Foot that holds the lower end of a porcelain post on two steel rails, outdoors.

- Datum: the rails' top face and the post's axis.
- Rails: flat seats from 35 to 72 mm on either side of the axis. M10 bolts at ±46 mm along the rails and ±57 mm across.
- Porcelain: 76 mm in diameter, its end 9 mm above the rails, with a groove 2.5 mm deep at 19 mm height. Its size strays by 3 %, and it is set in cement poured from above.
- Load: 500 N along the rails, 432 mm up, in either direction.
- The foot is earthed, and live metal begins 400 mm up. At least 320 mm of air must remain, so stay below 70 mm.
- Quantity: 4,000 a year.

A cup with a four-eared flange, sand cast in malleable iron, suits 4,000 a year and gives a ductile foot for a brittle post. A core forms the socket, 90 mm wide at the mouth and 31 mm deep. That leaves 7 mm around the porcelain for grout and for its spread in size. The socket widens downward by 2° a side, so the set cement cannot pull out.

The load's moment is 500 × 432 = 216 N m. Over bolt rows 92 mm apart, each of two bolts pulls 216,000 / (2 × 92) = 1,170 N. The bolts stand about 20 mm outside the cup, which puts roughly 110 MPa into the 7 mm flange, within what the iron carries.

The cup wall is 6.7 mm and the floor 6 mm. Outer walls have 2° of draft, and a 4 mm fillet joins cup and flange. Only the underside, the 10 mm high bosses and the 11 mm holes are machined.

CAD program (CadQuery, mm):

```python
"""Foot. With stock: the raw casting."""

from math import hypot, radians, tan
import cadquery as cq

EAR_X, EAR_Y, EAR_D, EAR_H, FLANGE_T = 46, 57, 26, 10, 7
FOOT_D, FOOT_H, FOOT_BORE, DRAFT = 106, 37, 90, 2
FLOOR = 6
UNDERCUT = 2
CLEAR = {6: 6.6, 8: 9, 10: 11}
CORNERS = ((1, 1), (-1, 1), (-1, -1), (1, -1))
EARS = [(i * EAR_X, j * EAR_Y) for i, j in CORNERS]


def socket(bore, depth):
    """The cored room for the porcelain and its cement; the mouth is at z = 0."""
    return (
        cq.Workplane("XY", origin=(0, 0, -depth))
        .circle(bore / 2 + depth * tan(radians(UNDERCUT)))
        .extrude(depth, taper=UNDERCUT)
        .faces("<Z")
        .edges()
        .fillet(3)
    )


stock = 0

flange = (
    cq.Sketch()
    .circle(FOOT_D / 2 + 6)
    .rect(2 * EAR_X + 12, 2 * EAR_Y + 14)
    .push(EARS)
    .circle(EAR_D / 2 + 1)
    .reset()
    .clean()
    .vertices()
    .filter(lambda v: hypot(v.X, v.Y) < hypot(EAR_X, EAR_Y) and abs(v.Y) > 35)
    .fillet(8)
    .reset()
)

foot = cq.Workplane("XY").placeSketch(flange).extrude(FLANGE_T, taper=DRAFT)
if stock:
    foot = foot.union(cq.Workplane("XY").placeSketch(flange).extrude(-stock, taper=DRAFT))
foot = (
    foot.union(cq.Workplane("XY").circle(FOOT_D / 2).extrude(FOOT_H, taper=DRAFT))
    .edges(cq.selectors.NearestToPointSelector((0, 0, FLANGE_T)))
    .fillet(4)
)
ears = (
    cq.Workplane("XY", origin=(0, 0, FLANGE_T))
    .pushPoints(EARS)
    .circle(EAR_D / 2)
    .extrude(EAR_H - FLANGE_T + stock, taper=20)
)
foot = foot.union(ears).cut(socket(FOOT_BORE, FOOT_H - FLOOR).translate((0, 0, FOOT_H)))
if not stock:
    foot = foot.cut(cq.Workplane("XY").pushPoints(EARS).circle(CLEAR[10] / 2).extrude(EAR_H))

result = foot
```
